The vertical arm of a take-out robot moves 1,000 mm up and down through guide blocks on a head, and carries a wrist with its load at the lower end. Every kilogram of it is lifted at up to 17 m/s².

Heights are from the lower end; sideways is from the arm's axis.

- Guide rail, 20 mm wide and 1,320 mm long, middle at 830 mm, 12 mm to one side. M5 screws every 60 mm. It needs a straight edge to lie against.
- Rack on the same face, 15 mm wide, middle at 934 mm, 21.5 mm to the other side. Ten M4 threads in its back, 115 mm apart.
- An upper stop at 1,551 mm on that face takes 8.1 kN along the arm, 40 mm off the face, in an emergency.
- The opposite face carries a valve box and a connection panel.
- The rail's face also carries a lower stop at 61 mm and a switch cam, which has four places to choose from. At 131 mm, in line with the rail, an M8 screw from the head holds the arm while its drive is off.
- A cable duct is screwed to the two other faces with M4. A foot plate for the wrist is welded to the lower end.
- Wrist and load: 7 kg. At the bottom they hang 1,380 mm below the lower guide block, and the head starts sideways at 8.6 m/s².
- 400 a year.

The arm must be light, and stiff enough that the load settles quickly. I choose a 60 mm square tube of 6061-T6, 1,600 mm long and about 5.0 kg. A sideways start puts 7 × 8.6 = 60 N on its end. With a second moment of 509,000 mm⁴ for sideways bending that force bends it by 1.5 mm at the load, and it springs back when the speed is steady.

The walls differ. The faces with rail, rack, stop, box and panel are 7 mm thick, so that M5 and M6 threads hold in them; the other two are 3.5 mm. An extrusion gives that at no extra work, and 640 m of profile a year pays for the die.

Two lips, 2.5 mm high, are extruded beside the rail's place. One set-up mills the groove between them to 20.04 mm, together with the rack's seat and the rail's holes, so the rail lies straight. The rack's screws come from inside the tube, through 8 mm holes in the opposite face.

The emergency stop bends the tube square to the rail's face, where its second moment is 650,000 mm⁴, with 8.1 kN × 70 mm, or 26 MPa.

The model, in build123d:

```python
"""Arm."""

from build123d import *

X = Vector(1, 0, 0)
Y = Vector(0, 1, 0)
SIDES = (-1, 1)
PITCH = {3: 0.5, 4: 0.7, 5: 0.8, 6: 1, 8: 1.25, 10: 1.5, 16: 2}
CLEAR = {3: 3.4, 4: 4.5, 5: 5.5, 6: 6.6, 8: 9, 10: 11, 16: 18}
LEAD_IN = 0.5
LIFT = (-940, 60)
RUN_OUT = 5
BUFFER = (20, 25, 6, 10)
Y_BUFFER_STROKE = 40
Y_BUFFER_BUTTON = (20, 10)
RAIL = {15: (15, 15, 4), 20: (20, 17.5, 5)}
BLOCK = {15: (34, 61, 28, 4.3), 20: (44, 77, 30, 4.6)}
RAIL_PITCH = 60
SEAT_PLAY = 0.04  # in the width of a groove or pocket that holds a rail or block sideways
RACK_HOLES = {"Z": (14, 125), "X": (6, 100), "Y": (10, 115)}  # count, pitch
FOOT_PLATE_T = 24
PEDESTAL_H = 402
BEAM_Z = 2 * FOOT_PLATE_T + PEDESTAL_H
BEAM_H = 150
LUG = 16
CARRIAGE_T = 20
CARRIAGE_Z = BEAM_Z + BEAM_H + BLOCK[20][2]
XBEAM_H = 200
FOOT_PROUD = 1  # of the foot bars' milled faces, under the beam
XBEAM_Z = CARRIAGE_Z + CARRIAGE_T + FOOT_PROUD + XBEAM_H / 2
STOP_L, STOP_HOLES = 42, 23
Y_TOP_STOP = (64, 40, 60)
Y_TOP_STOP_X = 10
Y_TOP_STOP_HOLES = (44, 22)
Y_TOP_DOWELS = [(s * 11, s * 11) for s in SIDES]
ARM_W = 60
TOWER_TOP = 205
TAB_BOTTOM = -137
Y_RAIL_X = 12
STRIKER = (42, 38, 10)
SERVICE_PIN_Z, SERVICE_LIFT = -128, 50  # at this lift an M8 x 50 through the tab holds the arm while its drive is off
Y_PINION_Z = 185
CLEAR_SWITCH_SPOT = (-7, -58)
ARM_Z = 442
ARM_L = 1600
ARM_WALL, ARM_R = (3.5, 7), 2
Y_RAIL_MID, Y_RAIL_L, RAIL_LIP = 830, 1320, (3, 2.5)  # the rail lies between two lips of the extrusion
Y_RACK_X, Y_RACK_MID = -21.5, XBEAM_Z + Y_PINION_Z - ARM_Z - sum(LIFT) / 2
Y_STOP_Z = (XBEAM_Z + TAB_BOTTOM - ARM_Z - LIFT[1] - RUN_OUT - BUFFER[1] - STOP_L / 2,
            XBEAM_Z + TOWER_TOP + STRIKER[2] - ARM_Z - LIFT[0] + RUN_OUT + Y_BUFFER_BUTTON[1] + Y_BUFFER_STROKE + Y_TOP_STOP[0] / 2)
ARM_CAM = (10, 3, 130)
ARM_CAM_HOLES = (-40, 40)
CLEAR_LIFTS = (-10, -30, 10, 30)  # where the arm counts as clear of the mould: a switch cam is screwed on to suit the gripper, and there are holes for all four places
DUCT_SCREW_Y, DUCT_SCREW_Z = -26.5, (304, 458, 612)
PANEL_SPOTS = [(-16, 112), (-16, 200), (16, 200)]
PANEL_UNITS = {"Sensor box": ((44, 24, 20), [(-68, 190)]), "Vacuum switch": ((28, 26, 22), [(14, 124)])}
BOX_SPOTS = [(x, z) for x in (-6, 16) for z in (705, 970)]


def row(count, pitch, middle=0):
    return [middle + pitch * (k - (count - 1) / 2) for k in range(count)]


def corners(length, width, a=0, b=0):
    return [(a + i * length / 2, b + j * width / 2) for i in SIDES for j in SIDES]


def rail_holes(length, middle=0):
    return row(int((length - 40) // RAIL_PITCH) + 1, RAIL_PITCH, middle)


def facing(way, points):
    """Places on a face whose outward normal is way."""
    return [Plane(p, z_dir=way).location for p in points]


def block(x, y, z, mode=Mode.ADD):
    with Locations((sum(x) / 2, sum(y) / 2, sum(z) / 2)):
        Box(abs(x[1] - x[0]), abs(y[1] - y[0]), abs(z[1] - z[0]), mode=mode)


def turned(outline):
    """A solid of revolution about z from (radius, z) corners."""
    return Solid.revolve(Face(Wire.make_polygon([(r, 0, z) for r, z in outline])), 360, Axis.Z)


def sink(outline, way, points):
    with Locations(*facing(way, points)):
        add(turned([(0, 0), *outline, (0, outline[-1][1])] if outline[-1][0] else [(0, 0), *outline]), mode=Mode.SUBTRACT)


def drill(d, depth, way, points, lead_in=0):
    mouth = [(d / 2 + lead_in, 0), (d / 2, -lead_in)] if lead_in else [(d / 2, 0)]
    sink([*mouth, (d / 2, -depth)], way, points)


def tap(d, depth, way, points):
    """A blind thread, drilled three pitches deeper."""
    core, end = d - PITCH[d], depth + 3 * PITCH[d]
    sink([(d / 2, 0), (d / 2, -depth), (core / 2, -depth), (core / 2, -end), (0, -end - 0.3 * core)], way, points)


ARM_FACE = ARM_W / 2
ARM_HOLLOW = (ARM_W - 2 * ARM_WALL[0], ARM_W - 2 * ARM_WALL[1])
Y_STOP_SCREWS = corners(STOP_HOLES, STOP_HOLES, 0, Y_STOP_Z[0])
Y_TOP_STOP_SCREWS = corners(*Y_TOP_STOP_HOLES[::-1], Y_TOP_STOP_X, Y_STOP_Z[1])
RAIL_GROOVE, RAIL_GROOVE_Z = RAIL[20][0] + SEAT_PLAY, row(2, Y_RAIL_L, Y_RAIL_MID)
Y_RACK_SCREW_Z = row(*RACK_HOLES["Y"], Y_RACK_MID)
ARM_CAM_Z = [XBEAM_Z + CLEAR_SWITCH_SPOT[1] - ARM_Z - lift - ARM_CAM[2] / 2 for lift in CLEAR_LIFTS]
ARM_CAM_SCREWS = [[(CLEAR_SWITCH_SPOT[0], middle + z) for z in ARM_CAM_HOLES] for middle in ARM_CAM_Z]
SWITCH_SCREWS = [(x, z + s * (size[0] + LUG) / 2) for size, spots in [PANEL_UNITS["Vacuum switch"]] for x, z in spots for s in SIDES]

wall = ARM_WALL[1]
with BuildPart() as part:
    with BuildSketch():
        RectangleRounded(ARM_W, ARM_W, ARM_R)
        RectangleRounded(*ARM_HOLLOW, 0.5, mode=Mode.SUBTRACT)
    extrude(amount=ARM_L)
    for s in SIDES:
        block([Y_RAIL_X + s * (RAIL_GROOVE / 2 + w) for w in (0, RAIL_LIP[0])], (ARM_FACE, ARM_FACE + RAIL_LIP[1]), RAIL_GROOVE_Z)
    drill(5, wall, Y, [(Y_RAIL_X, ARM_FACE, z) for z in rail_holes(Y_RAIL_L, Y_RAIL_MID)] + [(x, ARM_FACE, z) for x, z in Y_STOP_SCREWS])
    drill(6, wall, Y, [(x, ARM_FACE, z) for x, z in Y_TOP_STOP_SCREWS])
    drill(6, wall, Y, [(Y_TOP_STOP_X - x, ARM_FACE, Y_STOP_Z[1] - z) for z, x in Y_TOP_DOWELS], LEAD_IN)
    drill(CLEAR[8], wall, Y, [(Y_RAIL_X, ARM_FACE, XBEAM_Z + SERVICE_PIN_Z - ARM_Z - SERVICE_LIFT)])
    drill(3, wall, Y, [(x, ARM_FACE, z) for x, z in sum(ARM_CAM_SCREWS, [])])
    drill(CLEAR[4], wall, Y, [(Y_RACK_X, ARM_FACE, z) for z in Y_RACK_SCREW_Z])
    drill(8, wall, -Y, [(Y_RACK_X, -ARM_FACE, z) for z in Y_RACK_SCREW_Z])  # way in for the rack's screws
    drill(5, wall, -Y, [(x, -ARM_FACE, z) for x, z in (*PANEL_SPOTS, *BOX_SPOTS)])
    drill(4, wall, -Y, [(x, -ARM_FACE, z) for x, z in SWITCH_SCREWS])
    for s in SIDES:
        tap(4, 10, X * s, [(s * ARM_FACE, DUCT_SCREW_Y, z) for z in DUCT_SCREW_Z])

result = part.part
```
